We need 100 a year of the piece that holds the padded thigh cuff to an exoskeleton's left leg. Measure from the hip axis in the leg's mid-plane: x outward, y rearward, z up. It mounts on the inner face, x −16, of a block that ends at z −150 and y 32, with that face's edges chamfered 2 mm. The block offers M5 threads at y −6 and 26, z −123 and −136, and fixed m6 dowels standing out 8 mm: 6 mm at (12, −135) and 5 mm at (−13.5, −129.5). The cuff's 4 mm shell bolts to a plane centred on (−31, −21, −167), facing inward and tipped 10° downward, with four M5 × 12 screws at y −8 and −26, 15 mm above and below centre. With the shortest thigh setting, the knee frame's inner face, x −20, rises to z −152 behind it. The patient's thigh pushes the cuff fore and aft with 650 N, which twists the mounting with 31 N·m and pries it with 62 N·m.

The twist goes to the dowels and the prying to the screws. The dowels are 26 mm apart, so each takes 31 / 0.026 = 1.2 kN, and the worse one 1.3 kN with its half of the 650 N push. Prying about the block's rear edge, 36 mm from the front screws, loads that pair with 1.7 kN, or 0.85 kN each.

The mounting plate is 8 mm thick, which gives the dowels their full length. Their holes are 6.03 and 5.03 mm. The m6 dowels are up to 0.012 mm thicker than 6 and 5 mm, so with holes of just those sizes the bracket would not slip on; the 0.03 mm leaves about 0.02 mm of play. Below the block the bracket steps inward to x −20.5, so the knee frame passes behind it with 0.5 mm to spare.

The cuff's seat is cut at 10° on that lower part, which is therefore a wedge, thicker at the top. The two lower cuff threads go through, and the two upper ones are blind. The lower ones are 8 mm long, which is just what an M5 × 12 screw reaches past the shell. Its slanted tip comes out 0.3 mm and leaves the knee frame only 0.2 mm, and a screw 0.35 mm over length, which is within tolerance, would scrape it. These two screws must be M5 × 10. Behind y 4 the lower part is cut away, since the cuff bolts on further forward.

The side profile is milled from 7075-T6 bar across its 64 mm width, and the holes are drilled in a jig, where the two for the dowels are also reamed, to the block's own spacing.

CAD program (FreeCAD, mm):

```python
"""Left cuff bracket."""

import math
import FreeCAD as App
import Part
from FreeCAD import Vector

TUBE_Y = 12
BOX_HALF = 20
BLOCK_HALF = 16
BLOCK_END = -150
TUBE_TOP = -120
BRACKET_BOLTS = [(y, z) for y in (-6, 26) for z in (-123, -136)]
BRACKET_T = 8
BLOCK_BACK = 32
CROSS_PIN_Z = -135
BRACKET_PINS = [(6, TUBE_Y, CROSS_PIN_Z), (5, -13.5, -129.5)]
DOWEL_PLAY = 0.03  # the m6 dowels stay in the block, and the bracket slips over them
CUFF_TILT = 10
CUFF_AT = (-31, -21, -167)
CUFF_BOLTS = [(u, v) for u in (-13, 5) for v in (-15, 15)]
PITCH = {2: 0.4, 3: 0.5, 4: 0.7, 5: 0.8, 6: 1, 8: 1.25}
CLEAR = {3: 3.4, 4: 4.5, 5: 5.5, 6: 6.6, 8: 9}
X, Y = Vector(1, 0, 0), Vector(0, 1, 0)


def outline(y, *corners):
    """A face at y through corners (x, z, radius)."""
    points, ends, arcs = [Vector(c[0], y, c[1]) for c in corners], [], []
    for k, here in enumerate(points):
        back = (points[k - 1] - here).normalize()
        on = (points[(k + 1) % len(points)] - here).normalize()
        r, half = corners[k][2], back.getAngle(on) / 2
        start, end = here + back * (r / math.tan(half)), here + on * (r / math.tan(half))
        middle = here + (back + on).normalize() * (r / math.sin(half) - r)
        ends.append((start, end))
        arcs.append(Part.Arc(start, middle, end).toShape())
    edges = []
    for k, arc in enumerate(arcs):
        edges += [Part.LineSegment(ends[k - 1][1], ends[k][0]).toShape(), arc]
    return Part.Face(Part.Wire(edges))


def bore(at, way, d, depth):
    return Part.makeCylinder(d / 2, depth, at, way)


def tap(at, way, d, depth):
    """A blind thread, with its drilled hole running on."""
    return [bore(at, way, d, depth), bore(at, way, round(d - PITCH[d], 1), depth + 2 * PITCH[d])]


CUFF_SEAT = App.Placement(Vector(*CUFF_AT), App.Rotation(Y, -CUFF_TILT))


def make_left_cuff_bracket():
    """Stands the thigh cuff off the swing block. The 650 N that the hip can put on the cuff twist it with 31 N m, which is 1.2 kN on each of its two dowels,
    and pry it with 62 N m, which is 0.9 kN on each screw of a pair"""
    root, clear = -BLOCK_HALF - BRACKET_T, -BOX_HALF - 0.5
    low, high = [CUFF_SEAT.multVec(Vector(0, 0, v)) for v in (-21, 21)]
    profile = outline(
        -32,
        (-BLOCK_HALF, TUBE_TOP + 3, 1),
        (root, TUBE_TOP + 3, 1),
        (root, BLOCK_END + 6, 3.2),
        (high.x, high.z, 2),
        (low.x, low.z, 2),
        (clear, low.z + 1, 2),
        (clear, BLOCK_END + 1, 6.5),
        (-BLOCK_HALF, BLOCK_END + 6, 2),
    )
    bracket = profile.extrude(Y * (BLOCK_BACK + 32))
    bracket = bracket.cut(Part.makeBox(40, BLOCK_BACK - 4, BLOCK_END + 8.5 + 200, Vector(-40, 4, -200)))

    holes = []
    for d, y, z in [*[(d + DOWEL_PLAY, y, z) for d, y, z in BRACKET_PINS], *[(CLEAR[5], y, z) for y, z in BRACKET_BOLTS]]:
        holes.append(bore(Vector(root, y, z), X, d, BRACKET_T))
    inward = CUFF_SEAT.Rotation.multVec(X)
    for u, v in CUFF_BOLTS:
        at = CUFF_SEAT.multVec(Vector(0, -u, v))
        if v < 0:
            holes.append(bore(at, inward, 5, 16))
        else:
            holes += tap(at, inward, 5, 9)
    for hole in holes:
        bracket = bracket.cut(hole)
    return bracket


result = make_left_cuff_bracket()
Part.show(result)
```
